- Fills the steel hoop behind a robot's load, and holds an emergency stop button that is struck from the rear.
- Datum: the robot's middle, at the height of the hoop's feet.
- Hoop: 20 mm tube. Its centre line stands 228 mm either side at the datum, leans inward 0.55 mm per mm of height, and has its top at 216 mm. The upper bends have a 30 mm centre-line radius, and the feet turn outward at the datum on the same radius.
- Two upright steel ribs, 4 mm thick, back the plate 61 mm either side of the middle.
- The button needs a 22 mm hole, centred 69 mm up.
- Blows of about 200 N on the button.
- Hands reach its lower edge. Painted, outdoors, 120 a year.

I cut a flat 2 mm DC01 sheet to the hoop's inside and weld it there, in the plane of the tube's axis. Before its corners are rounded, it is 444 mm wide at the foot, 207 mm at the top and 216 mm high. The upper corners have a 20 mm radius, which is the 30 mm bend less half the tube. At the feet the tube curves away from the sheet: the weld stops 15 mm short of the rounding of each lower corner.

The ribs take the blow. They leave 118 mm between them. If only a 100 mm strip works, less the hole, 200 N gives 200 x 118 / 8 = 2,950 N mm on 52 mm³, or 57 MPa. No folds or stiffeners are needed.

The button's hole is 22.3 mm. Paint takes some of that, and the 22 mm neck must still pass.

The lower edge stays open to hands. The blank is too long for a tumbler, so it is brushed on both faces, which breaks its edges by 0.3 mm, round the corners too, though the model shows it only on the straight ones. That wouldn't blunt a sharp lower corner: it would be a free 61 degree point, 6.5 mm clear of the tube, which can cut a hand. So each lower corner has a 5 mm radius.

The model, in OpenSCAD:

```openscad
// Bulkhead plate, drawn lying flat: the origin is the brief's datum, y is up and z points to the front. The constants that end in _Z are heights above the floor.

$fn = 96;

EDGE_BREAK = 0.3;  // the blank is too large for the tumbler, and is brushed by hand
TUBE_D = 20;
TUBE_R = 30;
PLATE = 2;
FREE_CORNER_R = 5;  // the lower corners stand clear of the hoop, where hands reach them
DECK_TUBE_Z = 546;
HOOP_FOOT_X = 228;
HOOP_LEAN = 0.55;
BULKHEAD_TOP_Z = 762;
STOP_BUTTON_Z = 615;
STOP_HOLE = 22.3;

low = DECK_TUBE_Z - TUBE_D / 2;
high = BULKHEAD_TOP_Z - TUBE_D / 2;
top_corner_r = TUBE_R - TUBE_D / 2;
lean_angle = atan(HOOP_LEAN);

// Half the width of the hoop's centre line at the height z, or of a line so far inside it.
function hoop_x(z, inside = 0) =
    HOOP_FOOT_X - HOOP_LEAN * (z - DECK_TUBE_Z) - inside * norm([HOOP_LEAN, 1]);

// A rounded corner of the right half, with its centre at the height z.
function corner(z, r, from, to) =
    let (n = ceil($fn * (to - from) / 360))
    [for (k = [0 : n])
        let (a = from + (to - from) * k / n)
        [hoop_x(z, TUBE_D / 2 + r) + r * cos(a), z - DECK_TUBE_Z + r * sin(a)]];

function opposite(p) = [-p[0], p[1]];

// A symmetric outline from its right half.
function mirrored(points) =
    concat(points, [for (k = [len(points) - 1 : -1 : 0]) opposite(points[k])]);

low_corner = corner(low + FREE_CORNER_R, FREE_CORNER_R, -90, lean_angle);
high_corner = corner(high - top_corner_r, top_corner_r, lean_angle, 90);

// The outline of the plate inside a hoop.
module hoop_filling() {
    polygon(mirrored(concat(low_corner, high_corner)));
}

// Bevels the straight edge from a to b on both faces, stopping short of its ends.
module break_edge(a, b, size) {
    way = b - a;
    for (z = [-PLATE / 2, PLATE / 2])
        translate([a[0], a[1], z])
            rotate([0, 0, atan2(way[1], way[0])])
                translate([size, 0, 0])
                    rotate([90, 0, 90])
                        linear_extrude(height = norm(way) - 2 * size)
                            circle(r = size, $fn = 4);
}

module bulkhead_plate(bevel = EDGE_BREAK) {
    low_end = low_corner[len(low_corner) - 1];
    high_end = high_corner[len(high_corner) - 1];

    difference() {
        linear_extrude(height = PLATE, center = true)
            hoop_filling();

        translate([0, STOP_BUTTON_Z - DECK_TUBE_Z, 0])
            cylinder(d = STOP_HOLE, h = 2 * PLATE, center = true);

        if (bevel > 0) {
            break_edge(opposite(low_corner[0]), low_corner[0], bevel);
            break_edge(high_end, opposite(high_end), bevel);
            break_edge(low_end, high_corner[0], bevel);
            mirror([1, 0, 0])
                break_edge(low_end, high_corner[0], bevel);
        }
    }
}

bulkhead_plate();
```
